A slide runs along a floor-mounted base. This part closes each end of the base and catches the slide if its control fails.

Datum: middle of the base's end, at the underside of its tubes.
- Mates with an end plate 560 mm wide and 200 mm high, with M12 threads at ±220 mm, 50 and 150 mm up.
- Carries two buffers, 63 mm across, on M12 studs 35 mm long, at ±120 mm and 305 mm up. They point toward the slide.
- Each buffer pushes outward with about 5.7 kN.
- Covers the open ends of two rail covers, which reach out to ±340 mm and from 142 to 335 mm up.
- Dry hall; 48 a year.

The buffers sit 155 mm above the upper screws, so the plate works as a short cantilever. Two buffers at 5.7 kN give 1.77 kN m there. Across 680 mm less two countersinks, 20 mm of S355 sees about 42 MPa, and each upper screw pulls about 10 kN, which an M12 takes easily. The 35 mm stud still has room for a full nut behind 20 mm.

The outline is laser-cut. It is 560 mm wide at the bottom, like the end plate, and steps out to 680 mm at 140 mm up, just below the covers. At 345 mm high it stands 10 mm above them and backs the whole buffer. The four M12 holes are countersunk on the outer face and, like the two 13.5 mm buffer holes, drilled in a jig.

The model, in FreeCAD:

```python
"""Base stop. y is up from the underside of the tubes; z = 0 is the face against the end plate, and z points outward."""

import FreeCAD as App
import Part
from FreeCAD import Vector


def both(size):
    return (-size, size)


def grid(xs, ys):
    return [(x, y) for x in xs for y in ys]


CLEARANCE = {5: 5.5, 6: 6.6, 8: 9, 10: 11, 12: 13.5, 16: 17.5, 20: 22}
COUNTERSINK = {6: 13.5, 12: 27}
BEAM_TUBE = (120, 200, 8, 16)
BASE_Z, BASE_GAUGE = 80, 440  # underside of the tubes; between the rails
STOP_T = 20
BASE_W = BASE_GAUGE + BEAM_TUBE[0]
BASE_STOP_H, BASE_STOP_STEP = 345, 140
BASE_BUFFER_Y, BASE_BUFFER_Z = 120, 385  # the height is from the floor, to the middle of the slide's end face
END_SCREW_Z = (50, 150)
COVER_Y = (165, 340)


def holes(points, d):
    return [Part.makeCylinder(d / 2, STOP_T + 2, Vector(x, y, -1)) for x, y in points]


BASE_END_SCREWS = grid(both(BASE_GAUGE / 2), END_SCREW_Z)


def stop_holes(screws, buffers):
    r, head_r = CLEARANCE[12] / 2, COUNTERSINK[12] / 2
    sink = head_r - r  # 90 degree countersink
    heads = [Part.makeCone(r, head_r, sink, Vector(x, y, STOP_T - sink)) for x, y in screws]
    return holes(screws, CLEARANCE[12]) + heads + holes(buffers, CLEARANCE[12])


BASE_BUFFERS = grid(both(BASE_BUFFER_Y), [BASE_BUFFER_Z - BASE_Z])

outline = Part.makePolygon([
    Vector(-BASE_W / 2, 0, 0),
    Vector(BASE_W / 2, 0, 0),
    Vector(BASE_W / 2, BASE_STOP_STEP, 0),
    Vector(COVER_Y[1], BASE_STOP_STEP, 0),
    Vector(COVER_Y[1], BASE_STOP_H, 0),
    Vector(-COVER_Y[1], BASE_STOP_H, 0),
    Vector(-COVER_Y[1], BASE_STOP_STEP, 0),
    Vector(-BASE_W / 2, BASE_STOP_STEP, 0),
    Vector(-BASE_W / 2, 0, 0),
])
part = Part.Face(outline).extrude(Vector(0, 0, STOP_T))
part = part.makeFillet(10, [e for e in part.Edges if e.BoundBox.ZLength > STOP_T / 2])
for tool in stop_holes(BASE_END_SCREWS, BASE_BUFFERS):
    part = part.cut(tool)

result = part
Part.show(result)
```
